The last pinion in a servo's gear train drives the output wheel and sees the highest tooth load in the box: 391 N along the line of action at stall.

The output wheel has 32 teeth, module 0.5, 20° and shift -0.4. It is 4 mm wide and 11 mm away, and the ratio is 32:12. The pinion turns freely on a fixed, hardened 2 mm needle roller, at up to 141 rpm. Play there shows at the horn, so keep it to a few hundredths.

Set z = 0 at the output wheel's lower face. Thrust faces stand at z = 0.05 and z = 7.1, and the gear needs about 0.15 mm of end play between them. A 2.4 mm thick wheel is to be pressed on the upper end and brings in 1.19 N·m. It must lie wholly above z = 4.3 and must not touch the upper thrust face. We make 20,000 a year.

Twelve teeth of module 0.5 follow from the ratio and the centres. So few teeth would be undercut at the root, and a shift of +0.4 prevents that. It also matches the output wheel's -0.4.

The piece is 6.9 mm long, which leaves 0.15 mm of end play. Its lower 4.3 mm has full teeth, 7.4 mm across, for the output wheel. Over the upper 2.6 mm the same teeth are turned down to 6.7 mm. They form a spline for the wheel, with a shoulder to press it against. The last 0.2 mm stands out of the wheel as the thrust face.

At about 600 MPa in the roots, before any effect of the bore, soft steel won't do. I take 16MnCr5, hobbed and then case-hardened. The bore is reamed to 2.03 mm for about 0.035 mm of play on the pin, and 1.56 mm of steel remains under the teeth.

The model, in CadQuery:

```python
"""Third pinion, drawn upside down: z = 0 is its upper end, which takes the pressed-on wheel, and Z points down in the servo."""

import math
import cadquery as cq

LEAD_IN = 0.3
PRESSURE_ANGLE, SHIFT = 20, 0.4
THIRD_PINION = (0.5, 12, SHIFT, 0)
THIRD_FACE = 2.4
THIRD_PINION_L = 6.9
THIRD_STUB = (6.7, 5.1)
EDGE = 0.1
THIRD_HUB = 0.2  # the third pinion stands out of its wheel, as the thrust face
PINION_BORE = 2.03


def turned(points):
    """Half section (radius, height) of a round piece, to revolve about Z."""
    return cq.Workplane("XZ").polyline(points).close()


def tip_diameter(gear):
    module, teeth, shift, _ = gear
    return module * (teeth + 2 + 2 * shift)


def toothed(gear):
    """Outline of a spur gear, with a gap on +X."""
    module, teeth, shift, thinned = gear
    angle = math.radians(PRESSURE_ANGLE)
    base, tip = module * teeth / 2 * math.cos(angle), tip_diameter(gear) / 2
    root, foot = tip - 2.25 * module, tip - 2 * module
    pitch = 2 * math.pi / teeth

    def half_tooth(r):
        roll = math.acos(base / max(r, base))
        return (math.pi / 2 + 2 * shift * math.tan(angle) - thinned / module) / teeth + math.tan(angle) - angle - math.tan(roll) + roll

    def polar(r, a):
        return r * math.cos(a), r * math.sin(a)

    radii = [foot + (tip - foot) * k / 4 for k in range(5)]
    outline = cq.Workplane("XY").moveTo(*polar(foot, pitch / 2 - half_tooth(foot)))
    for k in range(teeth):
        middle = (k + 0.5) * pitch
        rising, falling = ([polar(r, middle + side * half_tooth(r)) for r in radii] for side in (-1, 1))
        outline = (
            outline.spline(rising[1:], includeCurrent=True)
            .threePointArc(polar(tip, middle), falling[-1])
            .spline(falling[-2::-1], includeCurrent=True)
            .threePointArc(polar(root, middle + pitch / 2), polar(foot, middle + pitch - half_tooth(foot)))
        )
    return outline.close()


def pinion_blank(gear, stub, length, seat):
    """Half section of a pinion from its shortened end, whose lead-in is about 27 degrees."""
    tip = tip_diameter(gear) / 2
    return [(stub[0] / 2 - LEAD_IN / 2, 0), (stub[0] / 2, LEAD_IN), (stub[0] / 2, seat), (tip, seat), (tip, length - EDGE), (tip - EDGE, length)]


gear = THIRD_PINION
blank = pinion_blank(THIRD_PINION, THIRD_STUB, THIRD_PINION_L, THIRD_FACE + THIRD_HUB)
bore = PINION_BORE

teeth, length = toothed(gear), blank[-1][1]
part = turned(
    [(bore / 2 + EDGE, 0), *blank, (bore / 2 + EDGE, length), (bore / 2, length - EDGE), (bore / 2, EDGE)]
).revolve(360, (0, 0, 0), (0, 1, 0))

result = part.intersect(teeth.extrude(length))
```
